Seven of these hold two 2 mm plates parallel, with 30 mm between their facing sides, under stacks of discs in an office machine. An M5 screw enters each from below by 9 mm and an M5 stud fixed in the upper plate enters from above by 10 mm, both on its axis. Together they carry 100 N downward, and a knock on one of the tall rods round the discs can push the upper plate sideways with 110 N; the yearly need is 1,400.

Length and squareness matter here, since they set how level the discs lie. A lathe gives both from round bar, so the post is turned from aluminium 6061-T6 and anodised.

It is 30 mm long and 20 mm across. The vertical load is trivial: 100 N on a single post gives about 0.3 MPa. The diameter serves the sideways push. If one post took all of it, 110 N × 30 mm = 3.3 N m would try to tip it. Over the 9.5 mm from the axis to the edge of its end face, that needs 350 N of clamping, which an M5 screw gives easily.

A 4.2 mm hole goes right through, as the tap drill for both ends, and each end is threaded 12 mm deep. Screw and stud thus have thread to spare and stay 11 mm apart. Both ends are alike, so the post can't be fitted upside down. Chamfers of 0.5 mm keep burrs off the plates.

CAD program (OpenSCAD, mm):

```openscad
// Bin post.

$fn = 96;

PITCH = 0.8; // M5
PLATE_T = 2;
LOWER_Z = 104;
UPPER_Z = 136;
POST_D = 20;
POST_H = UPPER_Z - LOWER_Z - PLATE_T;
POST_THREAD = 12;

THREAD_D = 5;
CHAMFER = 0.5;
eps = 0.01;

// Round post with both rims chamfered.
module post(d, h, c) {
    rotate_extrude()
        polygon([
            [0, 0],
            [d / 2 - c, 0],
            [d / 2, c],
            [d / 2, h - c],
            [d / 2 - c, h],
            [0, h]
        ]);
}

difference() {
    post(POST_D, POST_H, CHAMFER);

    translate([0, 0, -eps])
        cylinder(d = THREAD_D - PITCH, h = POST_H + 2 * eps);

    translate([0, 0, -eps])
        cylinder(d = THREAD_D, h = POST_THREAD + eps);

    translate([0, 0, POST_H - POST_THREAD])
        cylinder(d = THREAD_D, h = POST_THREAD + eps);
}
```
